Each blade of a robotic mower swings freely on one screw under a spinning plastic disc. The owner removes that screw to change the blade.

- Blade: 0.6 mm thick, 6.3 mm hole, 2.4 g, centre of mass 83 mm from the disc's axis, at 2,500 rpm.
- Disc: a steel washer, 9 mm outside, 4.3 mm bore and 0.8 mm thick, lies flush in its face; right behind it is an M4 insert 6 mm long.
- The blade must still swing when the screw is fully tight.
- Nothing may hang lower than 4 mm below the blade.
- Turned from below with a hexagon key; wet grass and grit.
- 60,000 a year.

The blade must be trapped but never clamped, so the screw stops on its own shoulder. This is 6 mm across and 1.2 mm long. It seats on the steel washer, not on plastic, and leaves the 0.6 mm blade another 0.6 mm to swing in.

Spinning, the blade pulls with 0.0024 kg x 0.083 m x 262² = 14 N. That hardly loads an M4 thread; wear and stones matter more. Hence boron steel, hardened, with zinc against rust.

The head is 10 mm across, so it overlaps the blade's hole by almost 2 mm all round. It is 2.4 mm high with a bevelled rim, and stays above the 4 mm limit. A 3 mm socket goes 2 mm deep. The thread is 6 mm long, of which 5.2 mm engages in the insert.

Nothing in the screw's shape stops it from working loose, and then the blade would fly off. So the thread has a patch of thread lock, put on after the zinc. The patch wears each time the screw is turned, so a new blade needs a new screw.

Cold heading forms shank, head and socket in two blows without waste, and the thread is rolled.

CAD program (FreeCAD, mm):

```python
"""Blade screw. M4, with a shoulder for the blade to swing on.

Drawn head up, with the underside of the head at z = 0; in the mower the head points down.
"""

import math

import FreeCAD as App
import Part
from FreeCAD import Vector

SHOULDER = (6, 1.2)
SCREW_HEAD = (10, 2.4)
SCREW_SOCKET = (3, 2)
SCREW_THREAD = 6  # with a patch of thread lock, put on after the zinc


def turned(profile):
    """An outline of radii and heights, turned about z."""
    points = [Vector(r, 0, z) for r, z in profile]
    face = Part.Face(Part.makePolygon(points + points[:1]))
    return face.revolve(Vector(0, 0, 0), Vector(0, 0, 1), 360)


def blade_screw_profile(shank):
    (shoulder, long), (head, high) = SHOULDER, SCREW_HEAD
    end = -long - SCREW_THREAD
    return [(0, high), (head / 2 - 1.5, high), (head / 2, high - 1.2), (head / 2, 0), (shoulder / 2, 0), (shoulder / 2, -long), (shank / 2, -long),
            (shank / 2, end + 0.4), (shank / 2 - 0.4, end), (0, end)]


screw = turned(blade_screw_profile(4))

corner = SCREW_SOCKET[0] / 2 / math.cos(math.pi / 6)
floor = SCREW_HEAD[1] - SCREW_SOCKET[1]
hexagon = [Vector(corner * math.cos(i * math.pi / 3), corner * math.sin(i * math.pi / 3), floor) for i in range(6)]
socket = Part.Face(Part.makePolygon(hexagon + hexagon[:1])).extrude(Vector(0, 0, SCREW_SOCKET[1]))

result = screw.cut(socket)
Part.show(result)
```
